A 50 g toy quadcopter stands on its four motor pods, and each pod needs something soft between it and the floor. That makes 800,000 a year. Take the ground as z 0 and the pod's axis as centre. The pod's underside is at z 0.9 and about 9 mm across. Its floor is 0.9 mm thick and has a 2.4 mm hole on the axis, eased at the lower edge. Above the floor is a 6 mm round recess; thin wires pass above z 3.2 on the axis, and 1.3 mm off it above z 2.6. At rest each pod carries 0.12 N. The worst case is a fall from 1 m onto one pod, about 0.5 J. It is used on dry floors and in gardens. It goes in from below by hand, once the pod is wired, and must not drop out.

With only 0.9 mm between pod and ground, this part can soften a landing but cannot absorb a 0.5 J fall; the pod has to take the rest. I make it a small EPDM button, 4.8 mm across and 0.9 mm thick, with a rounded lower edge.

Rubber lets the button hold itself in. A 2.5 mm stem fills the 2.4 mm hole with slight squeeze. Above the floor a 3.3 mm barb overlaps the hole's edge by 0.45 mm all round. Its nose tapers to 1.9 mm, so it finds the hole and squeezes through under a thumb. The tip ends at z 2.9, clear of the wires.

Compression moulding suits the shape: the mould parts at the button's shoulder, and the barb is soft enough to be stripped from the cavity without a moving core.

CAD program (CadQuery, mm):

```python
"""Foot. A push-in buffer: its barb springs out over the pod's floor."""

import cadquery as cq

LEAD_IN = 0.3
POD_BOTTOM = 0.9
POD_FLOOR = 1.8
FOOT_BUTTON_D = 4.8
FOOT_STEM_D = 2.5
FOOT_BARB_D = 3.3
FOOT_POINT = (1.9, 2.9)

button, stem, barb = FOOT_BUTTON_D / 2, FOOT_STEM_D / 2, FOOT_BARB_D / 2
foot = (
    cq.Workplane("XZ")
    .polyline([(0, 0), (button - 0.4, 0), (button, POD_BOTTOM), (stem, POD_BOTTOM), (stem, POD_FLOOR), (barb, POD_FLOOR),
               (barb, POD_FLOOR + LEAD_IN), (FOOT_POINT[0] / 2, FOOT_POINT[1]), (0, FOOT_POINT[1])])
    .close()
    .revolve(360, (0, 0, 0), (0, 1, 0))
    .faces("<Z").edges().fillet(0.7)
)

result = foot
```
